This contact joins the button of an LR44 cell to a slide switch in a small toy, carries 60 mA (150 mA at the start), and also pushes the cell free of its other contact when the battery door is opened. It sits on a plastic deck with two 1.2 mm studs 6.2 mm apart, which are heat-staked over it; measured from the line through them, the deck ends 2.2 mm to the front, and the cell's axis is 4.6 mm to the rear with its button 1.2 mm below the deck's surface (1.6 mm for the smallest cell), reached through a slot 3.8 mm wide that ends 8.2 mm to the rear. The switch's pin, 0.6 mm wide, has its near face 4.1 mm to the front and stands 0.3 mm above the deck, where the contact is to be soldered to it. Press with at least 0.5 N on any cell; 300,000 a year.

The force comes from a long, thin leaf, so that cell height matters little. In 0.12 mm strip, 3.2 mm wide with a reach of about 8 mm, 1.9 mm of deflection gives 3EI x 1.9 / 8.1³ = 0.9 N. The smallest cell takes off 0.4 mm and still gets 0.7 N.

Bending stress at the root is 0.9 x 8.1 / 0.0077, about 950 MPa, so the 301 stainless must be in a spring temper that yields above 1,200 MPa.

The leaf is formed 14 degrees beyond its working position and ends in a V that meets the button. The model shows the working position: the leaf's first bend must be 19 degrees, not 5, after it has sprung back from the die. Its root lies between two ears with 1.4 mm holes for the studs; 0.4 mm reliefs keep the bending leaf clear of them. A 1.2 mm tab, bent down 100 degrees, lies beside the switch's pin and saves a wire. A progressive die makes it all from strip, and nickel plating lets it take solder.

The model, in CadQuery:

```python
"""Minus spring, drawn as it sits on the tallest cell; as made, the leaf's first bend is 19 degrees, not MINUS_BEND.

x = 0 is the leaf's root, 1.5 in front of the line through the studs, and +x points to the rear; z = 0 is the foot's upper face, 0.12 above the deck.
SWITCH_X, STUD_X, MINUS_X and the heights of cell and deck are measured from the toy's own origin.
"""

import cadquery as cq
from math import copysign, cos, radians, sin

SIDES = (1, -1)
WALL = 1
PLAY = 0.1  # on each side of what lies in a moulded seat
DOOR_SEAM_Z = 5.4
SILL_Z = DOOR_SEAM_Z + WALL  # the cell's underside
SWITCH_X = -0.6
SWITCH_PIN_T = 0.4
CELL_H = 5.4
CELL_TOP = SILL_Z + CELL_H
DECK_Z = CELL_TOP + 2 * PLAY
DECK_TOP = DECK_Z + WALL
STUD_X = 3.7
STUD_Y = 3.1
BEND_RATIO, STRIP_CORNER = 6, 0.15  # inner radius over thickness
ROOT_L, RELIEF_W = 0.3, 0.4
MINUS_T, MINUS_X, BAR_L, EAR_L, MINUS_FOOT_W, STUD_HOLE_D = 0.12, 2.2, 1.5, 2.7, 8.4, 1.4  # x of the leaf's root
MINUS_W, MINUS_BEND, MINUS_LEAF, MINUS_VEE, MINUS_TOE = 3.2, 5, 6.5, 38, 0.6
TAB_W, TAB_L, TAB_BEND = 1.2, 1.2, 100
TAB_ROOT = MINUS_X - BAR_L - (BEND_RATIO + 1) * MINUS_T - SWITCH_X - SWITCH_PIN_T / 2
VEE_DROP = DECK_TOP - CELL_TOP - MINUS_LEAF * sin(radians(MINUS_BEND)) - (2 * BEND_RATIO + 1) * MINUS_T * (1 - cos(radians(MINUS_VEE)))
MINUS_RUNS = [(ROOT_L, MINUS_BEND), (MINUS_LEAF, MINUS_VEE - MINUS_BEND), (VEE_DROP / sin(radians(MINUS_VEE)), -2 * MINUS_VEE), (MINUS_TOE, 0)]
MINUS_FINGERS = [(0, 1, 0, MINUS_W, MINUS_RUNS), (-BAR_L, -1, 0, TAB_W, [(TAB_ROOT, TAB_BEND), (TAB_L, 0)])]  # root, way along x, y, width, runs
MINUS_FOOT = [(0, MINUS_W / 2 + RELIEF_W), (EAR_L, MINUS_W / 2 + RELIEF_W), (EAR_L, MINUS_FOOT_W / 2), (-BAR_L, MINUS_FOOT_W / 2)]


def face_line(root, way, runs, thickness, depth):
    """One face of a bent strip in side view, as (start, middle, end) of each stroke; a straight stroke has no middle."""
    strokes = []
    here, slope = (root, -depth), 0  # slope is the angle below the foot
    for length, bend in runs:
        end = (here[0] + way * length * cos(slope), here[1] - length * sin(slope))
        strokes.append((here, None, end))
        here = end
        if bend:
            radius = copysign(BEND_RATIO * thickness + (thickness - depth if bend > 0 else depth), bend)
            middle, end = [
                (here[0] + way * radius * (sin(a) - sin(slope)), here[1] - radius * (cos(slope) - cos(a)))
                for a in (slope + radians(bend) / 2, slope + radians(bend))
            ]
            strokes.append((here, middle, end))
            here, slope = end, slope + radians(bend)
    return strokes


def finger(root, way, y, width, runs, thickness):
    """A bent strip that leaves the foot at x = root toward way * x; the foot's upper face lies on z = 0."""
    upper, lower = [face_line(root, way, runs, thickness, depth) for depth in (0, thickness)]  # its two faces
    side_view = cq.Workplane("XZ", origin=(0, y, 0)).moveTo(root, 0)
    for _, middle, end in upper:
        side_view = side_view.threePointArc(middle, end) if middle else side_view.lineTo(*end)
    side_view = side_view.lineTo(*lower[-1][2])
    for start, middle, _ in reversed(lower):
        side_view = side_view.threePointArc(middle, start) if middle else side_view.lineTo(*start)
    return side_view.close().extrude(width / 2, both=True)


def contact(foot, fingers, thickness):
    """A flat foot with its bent fingers."""
    outline = [(x, side * y) for side in SIDES for x, y in foot[::side]]
    strip = cq.Workplane("XY").polyline(outline).close().extrude(-thickness)
    for root, way, y, width, runs in fingers:
        strip = strip.union(finger(root, way, y, width, runs, thickness))
    return strip


def strip_corners(strip, thickness):
    return strip.edges("%LINE").filter(lambda edge: abs(edge.Length() - thickness) < 1e-6)


spring = contact(MINUS_FOOT, MINUS_FINGERS, MINUS_T)
spring = strip_corners(spring, MINUS_T).fillet(STRIP_CORNER)

result = spring.pushPoints([(STUD_X - MINUS_X, side * STUD_Y) for side in SIDES]).hole(STUD_HOLE_D, MINUS_T)
```
